- Shaft of a friction hinge that holds up a screen. It clamps a stack of plates and springs and turns with the screen's arm.
- Stack, measured inwards from the arm's outer face: arm 0 to 4.76; bronze washer to 7.42; fixed post, bore 8.1, to 12.18; bronze washer, bore 8.2, to 14.84; steel washer to 19.60; disc springs, bore 8.2, to 29.10; M8 nut to 35.90; M8 lock nut to 39.90.
- Arm and steel washer must turn with the shaft; the post must not.
- Outside the arm there is room for 8 mm radius and 5.2 mm depth.
- Clamp force 3,650 N. Friction is 5.5 N m in all, half of it through the shaft.
- Greased, dry room; slow turns through 110 degrees.
- 6,000 a year.

Three pieces need three different fits, so the shaft changes section along its length. Under a 14 mm head, a 10 mm key with flats 8.2 mm apart locks into the arm. It is 4.5 mm long in a 4.76 mm arm, so the head clamps the arm and the key can't touch the washer behind.

A round 8 mm journal follows to 13.5 mm, past the post's inner face, so no flat edge turns in its bore. From there on, flats 6.4 mm apart drive the steel washer. The last 15 mm are threaded M8, starting 2 mm inside the springs so that the nut can always press them.

The thread's root carries 3,650 N / 32.8 mm² = 111 MPa. Half the friction, 2.75 N m, gives about 53 MPa if the flatted part is taken as a 6.4 mm round.

It is turned from toughened 42CrMo4 bar. The flats are milled before parting off, and the shaft is blackened.

CAD program (OpenSCAD, mm):

```openscad
// Hinge shaft. From the head: a key for the arm, a round journal for the post, and flats for the keyed washer; the end is M8.

$fn = 96;

SHAFT_D = 8;
SHAFT_FLATS = 6.4;
SHAFT_L = 42;
JOURNAL_END = 13.5;
SHAFT_HEAD = [14, 2.5];
SHAFT_KEY = [10, 8.2, 4.5];

r = SHAFT_D / 2;
key_d = SHAFT_KEY[0];
key_flats = SHAFT_KEY[1];
key_l = SHAFT_KEY[2];
head_d = SHAFT_HEAD[0];
head = SHAFT_HEAD[1];

module rod(d, z0, z1) {
    translate([0, 0, z0])
        cylinder(h = z1 - z0, d = d);
}

// A round with two flats.
module keyed(d, flats, z0, z1) {
    translate([0, 0, z0])
        linear_extrude(height = z1 - z0)
            intersection() {
                circle(d = d);
                square([flats, 2 * d], center = true);
            }
}

// Revolves a profile of [radius, z] about z.
module turned(profile) {
    rotate_extrude()
        polygon(profile);
}

union() {
    intersection() {
        keyed(SHAFT_D, SHAFT_FLATS, -SHAFT_L, -JOURNAL_END);
        translate([0, 0, -SHAFT_L])
            cylinder(h = SHAFT_L, r1 = r - 0.8, r2 = r - 0.8 + SHAFT_L);
    }
    rod(SHAFT_D, -JOURNAL_END, -key_l);
    keyed(key_d, key_flats, -key_l, 0);
    turned([[0, 0], [head_d / 2, 0], [head_d / 2, head - 0.5], [head_d / 2 - 0.5, head], [0, head]]);
}
```
